The motor head of an edge trimmer router slides 35 mm up and down on this single column, which must hold the spindle square to the work within 0.2°. Measured up from the column's foot, the base's 13.98 mm socket holds the lowest 5.5 mm and an M6 screw enters 10.6 mm from below; the head's two bushes, 14.04 mm in bore and 29.5 mm over their ends, work between 12.5 and 77 mm; and the head's clamp screw comes in from the far side with a round 4.97 mm point, centred 27.5 to 62.5 mm up, which reaches to 4.5 mm from the axis, keeps the head from turning, stops it at the top and clamps with 830 N. Bending reaches 7,800 N·mm with 42 mm of column free, the bushes' play already costs 0.08°, fine wood dust is about, and the yearly need is 50,000.

Stiffness decides the material. With 42 mm free, a 14 mm steel column with its keyway slopes by 7,800 x 42/(210,000 x 1,470) = 0.06°. Together with the bushes' 0.08° that makes 0.14°. Aluminium would slope three times as much and reach 0.26°, over the limit.

The column is turned from 42CrMo4 bar and ground to 14 mm, which gives the press fit in the socket and the running fit in the bushes. It is 77 mm long, so at the highest setting it still reaches the top of the upper bush. Chamfers of 0.5 mm lead it into socket and bushes.

The keyway is 5 mm wide and 2.5 mm deep, with a flat floor for the clamp screw's tip. Its closed upper end is the head's top stop; at the lower end it runs 1 mm past the lowest setting, so it does not stop the head there. The foot has 12.5 mm of M6 thread, more than the screw enters, so the screw can pull the column down onto the socket's floor.

CAD program (build123d, mm):

```python
"""Column."""

from build123d import *

COLUMN_D = 14
COLUMN_FOOT, COLUMN_TOP, COLUMN_THREAD_L, KEYWAY_W, KEYWAY_DEPTH = 7, 84, 12.5, 5, 2.5
SCREW_COLLAR_TOP = 29
RISE = 11
CLAMP_Z = 58.5
DECK_Z = 53
DROP = DECK_Z - SCREW_COLLAR_TOP
KEYWAY_ENDS = CLAMP_Z - DROP - 1, CLAMP_Z + RISE
LOW = (Align.CENTER, Align.CENTER, Align.MIN)
DOWN = Rot(180, 0, 0)


def turned(profile):
    with BuildPart(mode=Mode.PRIVATE) as p:
        with BuildSketch(Plane.XZ):
            Polygon(*profile, align=None)
        revolve(axis=Axis.Z)
    return p.part


def tapped(d, pitch, depth):
    """A blind thread under z = 0, drilled two pitches deeper."""
    core, end = (d - pitch) / 2, -depth - 2 * pitch
    return turned([(0, 0), (d / 2, 0), (d / 2, -depth), (core, -depth), (core, end), (0, end - 0.6 * core)])


def side(out):
    return Plane.XZ.offset(out)


with BuildPart() as p:
    Cylinder(COLUMN_D / 2, COLUMN_TOP - COLUMN_FOOT, align=LOW)
    chamfer(p.edges().filter_by(GeomType.CIRCLE), 0.5)
    add(DOWN * tapped(6, 1, COLUMN_THREAD_L), mode=Mode.SUBTRACT)
    with BuildSketch(side(KEYWAY_DEPTH - COLUMN_D / 2)):  # on the far side
        SlotCenterPoint((0, sum(KEYWAY_ENDS) / 2 - COLUMN_FOOT), (0, KEYWAY_ENDS[1] - COLUMN_FOOT), KEYWAY_W)
    extrude(amount=-KEYWAY_DEPTH, mode=Mode.SUBTRACT)

result = p.part
```
